Twenty times a year we bolt a 975 mm mast to the frame of an outdoor robot with a single screw up its middle, and it needs a brace at the foot that keeps it upright and stops it turning. Mast, crossbar and a link bar are all 40 x 40 mm profile with 8 mm slots for M8 slot nuts: the mast stands on the crossbar, which runs across the vehicle, and the link runs forward from the crossbar for 172 mm, in line with the mast and with its top level with the crossbar's. Shocks bring up to 95 N m to the mast's foot, fore and aft or sideways.

Mast and link share one side plane, and the crossbar offers its top. One folded sheet can reach all three, so I cut the brace by laser from 3 mm stainless steel and fold it once. Passivated, it needs no paint that the screws would crush.

The upright plate lies on the mast's side and is 148 mm high. Two M8 screws, 58 mm apart, hold it to the mast's slot; fore and aft they see 95 / 0.058 = 1.6 kN each. A tab runs down over the link's side and takes two more screws, 75 mm apart, so the plate can't swing.

For sideways shocks, a foot folds out along the crossbar's top. Its screw sits 62 mm from the mast's axis, or 82 mm from the mast's far edge, and sees about 95 / 0.082 = 1.2 kN. The flat 3 mm foot can't carry that alone: at the bend, 36 mm from the screw, it makes 42 N m, and the 60 mm or so of bend that work there would see 42,000 / 90 = 470 MPa, where stainless steel yields at about 210. A stiffer foot's screw would still pull only one way: when the mast leans toward the foot, that screw has nothing to hold. So the foot only steadies the mast, and I leave sideways shocks to the mast's own M8 screw. That screw sits 20 mm from the mast's edge on either side and needs 95 / 0.02 = 4.8 kN. We tighten it to 20 N m, with thread lock, which clamps with about 12 kN, or 2.5 times as much. That's done on the bench, before the brace goes on: on the vehicle an inverter lies 5 mm under the crossbar, and no key reaches the screw's head.

All screw holes are 9 mm and meet slots, so the brace can be lined up with the fixed mast before its five screws are tightened.

CAD program (build123d, mm):

```python
"""Mast gusset. Lies on the mast's side: x runs along the vehicle, y up from the crossbar's top."""

from build123d import *

PROFILE = 40
LINK_SCREW_YS = (-125, -50)
BRACKET_T = 3
CLEAR = {3: 3.4, 4: 4.5, 5: 5.5, 6: 6.6, 8: 9, 10: 11, 12: 13.5, 16: 17.5}  # ISO 273 medium


def outline(points, plane=Plane.XY, corner=fillet):
    """A closed sketch; a third number rounds (or chamfers) that corner."""
    area = sum(p[0] * q[1] - q[0] * p[1] for p, q in zip(points, [*points[1:], points[0]]))
    with BuildSketch(plane, mode=Mode.PRIVATE) as sketch:
        Polygon(*[p[:2] for p in (points if area > 0 else points[::-1])], align=None)
        for x, y, size in (p for p in points if len(p) == 3):
            corner(sketch.vertices().sort_by_distance((x, y, 0))[0], size)
    return sketch.sketch


def holes(points, d, depth, plane=Plane.XY):
    """Holes that start on the plane and run along its normal."""
    with BuildSketch(plane, mode=Mode.PRIVATE) as sketch:
        with Locations(*points):
            Circle(d / 2)
    extrude(sketch.sketch, depth, mode=Mode.SUBTRACT)


def fold(a, b, angle, radius, t, flange, on=Plane.XY):
    """Bends a flange off the edge a-b, to its left; up for a positive angle. flange: a length, or an outline (along, out). Gives the flange's plane."""
    start, stop, up = on.from_local_coords((*a, 0)), on.from_local_coords((*b, 0)), on.z_dir
    along, width = (stop - start).normalized(), (stop - start).length
    axis = Axis(start + up * (t + radius if angle > 0 else -radius), along if angle > 0 else -along)
    revolve(Face(Wire.make_polygon([start, stop, stop + up * t, start + up * t])), axis, abs(angle))
    way, out = (v.rotate(Axis((0, 0, 0), axis.direction), abs(angle)) for v in (start - axis.position, up))
    plane = Plane(axis.position + way, along, out)
    points = flange if isinstance(flange, list) else [(0, 0), (width, 0), (width, flange), (0, flange)]
    extrude(outline(points, plane), t, dir=out)
    return plane


GUSSET_SCREW_ZS, GUSSET_FOOT_X = (50, 108), 62

t = BRACKET_T
with BuildPart() as part:
    tab = [(-148, 2 * t), (-148, 2 - PROFILE, 4), (-26, 2 - PROFILE, 4), (-26, 2 * t)]
    extrude(outline([*tab, (148, 2 * t), (16, 148, 4), (-16, 148, 4)]), t)
    # The foot only steadies the mast; sideways the mast's own M8 screw holds it, tightened to 20 N m on the bench
    foot = fold((136, 2 * t), (-20, 2 * t), 90, t, t, [(0, 0), (156, 0), (156, 56, 6), (112, 56, 6)])
    holes([(0, z) for z in GUSSET_SCREW_ZS] + [(y, -PROFILE / 2) for y in LINK_SCREW_YS], CLEAR[8], t)
    with BuildSketch():
        with Locations((-32, 28)):
            RectangleRounded(28, 24, 2)
    extrude(amount=t, mode=Mode.SUBTRACT)
    holes([(136, GUSSET_FOOT_X - PROFILE / 2 - 2 * t)], CLEAR[8], t, foot)

result = part.part
```
